- A service screw pushes on this pad to hold up the torso of an animatronic figure.
- It sits on the outer side of an upright steel pipe, diameter 26.9, that swings with the torso.
- The M12 screw comes from behind, square to the pipe at mid stroke. Its axis lies 30 mm outboard of the pipe's axis.
- As the torso tilts from 7.5° up to 9° down, the screw's tip wanders up to 8 mm above or below its middle position. The flat of the tip is about 10 mm across.
- Load: 2.3 kN along the screw.
- 30 a year, painted surroundings, some damp.

The tip's wander sets the size. Its edge comes to 8 + 5 = 13 mm from the middle, so I give the pad a radius of 15 mm about the screw's middle position. The tip then stays on the flat throughout the tilt.

From there the plate runs straight in, 30 mm high, and butts on the pipe's side 16.5 mm away, where it is welded. The push bends it there with 2,300 x 16.5 = 38 N m. At 12.7 mm thick that is 47 MPa, well within mild steel.

It has no hole or socket for the tip: a socket would trap the screw while the pad slides across it. A plain laser-cut plate is enough, centred on the pipe so that the weld has equal room in front and behind.

The part in FreeCAD (millimetres):

```python
"""Prop pad."""

import FreeCAD as App
import Part
from FreeCAD import Vector

PIPE_20 = (26.9, 2.6)
STOUT = 12.7
PIPE_R = PIPE_20[0] / 2
SEAM = 0.05
HIP_Y = 110
PROP_Y = 140
PROP_PAD_R = 15
radius = PROP_PAD_R
reach = PROP_Y - HIP_Y - PIPE_R - SEAM
thickness = STOUT

arc = Part.Arc(Vector(0, radius, 0), Vector(-radius, 0, 0), Vector(0, -radius, 0)).toShape()
sides = Part.makePolygon([
    Vector(0, -radius, 0),
    Vector(reach, -radius, 0),
    Vector(reach, radius, 0),
    Vector(0, radius, 0),
])
profile = Part.Face(Part.Wire([arc] + sides.Edges))
plate = profile.extrude(Vector(0, 0, -thickness))

result = plate
Part.show(result)
```
